The angle sensor of a swivel drive needs a link that turns a plastic wiper carrier with the shaft, with no play in either direction, and that lets the carrier go on in one position only. The shaft is 24 mm across with a single flat, 10.8 mm from its axis and 6 mm long, closed at both ends by the full diameter, and the link comes on along the shaft from the rear; the carrier is a ring, 37 mm outside and 3.7 mm high, whose bore will be shaped to suit. A fixed circuit board begins 8 mm behind the flat's front end, the torque is only the drag of a few light spring contacts, and 1,000 links a year are wanted.

A part that must stretch over a 24 mm shaft and then grip a shallow flat has to be elastic, so it is moulded in TPU.

It is exactly 6 mm long, like the flat, whose ends then hold it along the shaft. The bore is 0.15 to 0.2 mm tighter than the shaft all round, flat included, and this squeeze takes out the play.

Outside, a 30 mm body carries five lugs at 60 degree steps. The sixth place stays empty, so the carrier fits one way only. Body and lugs are up to 0.2 mm oversize per side for a tight drive.

The carrier rests on a 36 mm rim, 1.5 mm thick, and snaps under a small barb 3.8 mm above it, which keeps the 3.7 mm ring on. The mould parts under the rim, and the body has half a degree of draft.

The part in FreeCAD (millimetres):

```python
"""Coupling. It snaps into the shaft's flat, where the carrier then locks it; tight on both, it drives without play."""

import math
import FreeCAD as App
import Part
from FreeCAD import Vector

DRAFT = 0.5
STEM_D = 24
DRIVE_FLAT_R = 10.8
DRIVE_FLAT_L = 6
COUPLING_D, COUPLING_RIM_D, COUPLING_RIM_T, COUPLING_GRIP = 30, 36, 1.5, 0.15
COUPLING_BARB, COUPLING_BARB_L = 0.5, 0.7  # it keeps the carrier on
COUPLING_LUGS, COUPLING_LUG_STEP, COUPLING_LUG_W, COUPLING_LUG_R = 5, 60, 3, 16.5  # one place stays empty, so that the carrier fits one way only

Z = Vector(0, 0, 1)


def inset(height):
    return height * math.tan(math.radians(DRAFT))


def lugged(grow):
    """The drafted body with its lugs, from the rim up; its outline has its full size at z = 0."""
    radius, rounding = COUPLING_D / 2 + grow, 0.7 + grow
    half, outer = COUPLING_LUG_W / 2 + grow, COUPLING_LUG_R + grow
    root = math.degrees(math.asin(half / radius))
    foot = math.sqrt(radius ** 2 - half ** 2)

    # each arc of the outline: centre, radius at z = 0, and the directions in which it faces at its start and end
    arcs = []
    for i in range(COUPLING_LUGS):
        a = i * COUPLING_LUG_STEP
        following = a + COUPLING_LUG_STEP if i < COUPLING_LUGS - 1 else 360
        turn = App.Rotation(Z, a)
        arcs += [
            (turn.multVec(Vector(foot, -half, 0)), 0, a - root, a - 90),
            (turn.multVec(Vector(outer - rounding, rounding - half, 0)), rounding, a - 90, a),
            (turn.multVec(Vector(outer - rounding, half - rounding, 0)), rounding, a, a + 90),
            (turn.multVec(Vector(foot, half, 0)), 0, a + 90, a + root),
            (Vector(0, 0, 0), radius, a + root, following - root),
        ]

    def point(arc, angle, z):
        r, t = arc[1] - inset(z), math.radians(angle)
        return arc[0] + Vector(r * math.cos(t), r * math.sin(t), z)

    low, high = COUPLING_RIM_T, DRIVE_FLAT_L
    faces, outlines = [], {low: [], high: []}
    for arc, after in zip(arcs, arcs[1:] + arcs[:1]):
        centre, _, start, end = arc
        first = min(start, end)
        side = Part.LineSegment(point(arc, first, low), point(arc, first, high)).toShape()
        faces.append(side.revolve(centre, Z, abs(end - start)))
        for z, edges in outlines.items():
            edges.append(Part.Arc(point(arc, start, z), point(arc, (start + end) / 2, z), point(arc, end, z)).toShape())

        # a flat wall up to the next arc, unless the two arcs meet
        a, b = point(arc, end, low), point(after, after[2], low)
        if (b - a).Length > 0.001:
            c, d = point(after, after[2], high), point(arc, end, high)
            faces.append(Part.Face(Part.makePolygon([a, b, c, d, a])))
            outlines[low].append(Part.LineSegment(a, b).toShape())
            outlines[high].append(Part.LineSegment(d, c).toShape())

    faces += [Part.Face(Part.Wire(edges)) for edges in outlines.values()]
    shell = Part.makeShell(faces)
    shell.sewShape()
    return Part.makeSolid(shell)


def flatted(r, flat, z):
    """The outline of a round with a flat at y = -flat."""
    x = math.sqrt(r ** 2 - flat ** 2)
    a, b = Vector(x, -flat, z), Vector(-x, -flat, z)
    return Part.Wire([Part.Arc(a, Vector(0, r, z), b).toShape(), Part.LineSegment(b, a).toShape()])


rim_r = COUPLING_RIM_D / 2
rim = Part.makeCone(rim_r, rim_r - COUPLING_RIM_T * math.tan(math.radians(2)), COUPLING_RIM_T)
body = lugged(COUPLING_GRIP + 0.05)

r, barb = COUPLING_D / 2, DRIVE_FLAT_L - COUPLING_BARB_L
section = Part.makePolygon([
    Vector(r - 1, 0, barb),
    Vector(r + COUPLING_GRIP + COUPLING_BARB, 0, barb),
    Vector(r + COUPLING_GRIP + COUPLING_BARB, 0, barb + 0.25),
    Vector(r, 0, DRIVE_FLAT_L),
    Vector(r - 1, 0, DRIVE_FLAT_L),
    Vector(r - 1, 0, barb),
])
ring = Part.Face(section).revolve(Vector(0, 0, 0), Z, 360)

coupling = rim.fuse(body).removeSplitter()
coupling = coupling.fuse(ring).removeSplitter()

stem_r, flat = STEM_D / 2 - COUPLING_GRIP, DRIVE_FLAT_R - COUPLING_GRIP
narrowing = inset(DRIVE_FLAT_L)
bore = Part.makeLoft([
    flatted(stem_r, flat, DRIVE_FLAT_L),
    flatted(stem_r - narrowing, flat - narrowing, 0),
], True, True)

result = coupling.cut(bore).removeSplitter()
Part.show(result)
```
